Power and spray electronics at the rear of a farm drone need a lid against sun and splashes, which also carries two satellite aerials. Measure from the middle of the front face of the rear frame's web, x backward, z up. The frame has M4 threads in its top at x = 22, y = ±84, z = 38, and under the lid it reaches back to x = 36. A tray closes the space from below at z = 0, with screw points at x = 134, y = ±107 and x = 156, y = ±40.

The aerials, 40 g each on M12 studs, stand upright at x = 62, y = ±84 under open sky. A battery connector comes up through the lid, its housing to z = 58 and its guide pins to z = 77, 90 mm wide and reaching x = 40, with a 26 mm wide latch behind it out to x = 67. Arm cables leave on both sides. It must come off with a screwdriver and hex key. 20,000 a year.

Years of sun decide the material: ASA keeps its colour and toughness outdoors without paint. The hood is injection moulded with a 2.5 mm wall, sides drafted by 3° and generous 14 mm corners.

Its top lies at z = 54, above the frame but low enough for the connector to stand clear through a window. A narrower slot behind that window frees the latch for the thumb.

Each aerial gets a 12.4 mm hole in the flat top and a nut beneath, which sets them 168 mm apart.

The frame's threads lie 16 mm below the top, so two wells sink down to them and end in a 3 mm seat. Short M4 screws then clamp the hood straight on metal, and thin ribs brace the wells. Four ears at the lower edge meet the tray with tapping screws.

The sides are cut away round frame and arm cables. That makes the hood a splash cover and not a seal.

CAD program (CadQuery, mm):

```python
"""Tail hood."""

import math
import cadquery as cq

SIDES = (1, -1)
FLANGE_DEPTH = 36
FRAME_HALF = 38
COVER_SCREW = (22, 84)
COVER_WALL, COVER_R, COVER_HALF = 2.5, 14, 122
TAIL_LENGTH, TAIL_TOP, TAIL_FLOOR = 152, 54, -54
TAIL_EARS = [(134, 107), (156, 40)]
LATCH_X = (45, 67)
RTK_AT = (62, 84)


def tan(angle):
    return math.tan(math.radians(angle))


def both_sides(half):
    """A closed outline from its half on the positive side of the first coordinate."""
    return [*half, *[(-a, b) for a, b in reversed(half)]]


def boss(points, z, d, length, angle, along=1):
    cone = cq.Solid.makeCone(d / 2, d / 2 - length * tan(angle), length, cq.Vector(0, 0, z), cq.Vector(0, 0, along))
    return cq.Workplane("XY").pushPoints(points).eachpoint(lambda loc: cone.moved(loc), True)


def facets(plan, flank, front, reach, angle, r):
    """The sharp core of a faceted body, r inside its skin: one outline drafted both ways, trimmed by the others."""
    side = cq.Workplane("XZ", origin=(0, 200, 0)).polyline(flank).close().offset2D(-r, "intersection").extrude(400)
    end = cq.Workplane("YZ").polyline(front).close().offset2D(-r, "intersection").extrude(200)
    return (
        cq.Workplane("XY")
        .polyline(plan)
        .close()
        .offset2D(-r, "intersection")
        .extrude(reach, taper=angle)
        .mirror("XY", union=True)
        .intersect(side)
        .intersect(end)
        .solids()
    )


def skin(core, r):
    return core.shell(r).union(core)


def cover_core():
    h, n, top, low = COVER_HALF, TAIL_LENGTH, TAIL_TOP, TAIL_FLOOR
    plan = [(h, 0), (h, 112), (84, n)]
    flank = [(-20, low), (126, low), (n + 14, -14), (n + 14, 18), (116, top), (-20, top)]
    front = [(94, low - 10), (h + 10, -26), (h + 10, 32), (100, top + 10)]
    return facets([(x, -y) for y, x in both_sides(plan)], flank, both_sides(front), top, 3, COVER_R)


def cover_windows():
    """What a cover leaves open for the frame, the arms' cables and the battery connector."""
    frame = cq.Workplane("XY").rect(2 * FLANGE_DEPTH + 5, 270).extrude(FRAME_HALF + 1.8, taper=2)
    cables = (
        cq.Workplane("XY")
        .pushPoints([(0, j * (COVER_HALF - 2)) for j in SIDES])
        .rect(176, 24)
        .extrude(30, taper=3)
    )
    connector = (
        cq.Workplane("XY")
        .placeSketch(cq.Sketch().rect(85, 95).vertices().fillet(6))
        .extrude(TAIL_TOP + 1, taper=2)
    )
    latch = (
        cq.Workplane("XY")
        .placeSketch(cq.Sketch().rect(2 * LATCH_X[1] + 5, 31).vertices().fillet(5))
        .extrude(TAIL_TOP + 1, taper=2)
    )
    seats = cq.Workplane("XY", origin=(0, 0, FRAME_HALF)).pushPoints(wells).circle(16 / 2).extrude(20)
    return frame.union(cables).union(connector).union(latch).cut(seats)


holes = [(RTK_AT[0], k * RTK_AT[1]) for k in SIDES]
ears = [(x, k * y) for x, y in TAIL_EARS for k in SIDES]
wells, deep = [(COVER_SCREW[0], j * COVER_SCREW[1]) for j in SIDES], TAIL_TOP - FRAME_HALF

core = cover_core()
outside, room = skin(core, COVER_R), skin(core, COVER_R - COVER_WALL)

room = room.cut(boss(wells, FRAME_HALF, 14, deep, -1))
low, high = FRAME_HALF + 3, FRAME_HALF + 3 + deep
foot, head = 0.7, 0.7 + deep * tan(0.55)
for x, y in wells:
    rib = (
        cq.Workplane("YZ")
        .polyline([(-foot, low), (foot, low), (head, high), (-head, high)])
        .close()
        .extrude(x - 5)
        .translate((0, y, 0))
    )
    room = room.cut(rib)

result = (
    outside.cut(room)
    .intersect(cq.Workplane("XY").box(400, 400, 200, centered=(True, True, False)))
    .cut(cover_windows())
    .union(boss(ears, 0, 10.5, 3, 2))
    .cut(boss(ears, 0, 3.8, 11, -0.6))
    .cut(boss(wells, FRAME_HALF + 3, 9.2, deep, -1))
    .cut(boss(wells, FRAME_HALF, 4.5, 4, -2))
    .cut(boss(holes, TAIL_TOP, 12.4, COVER_WALL + 0.5, -2, along=-1))
)
```
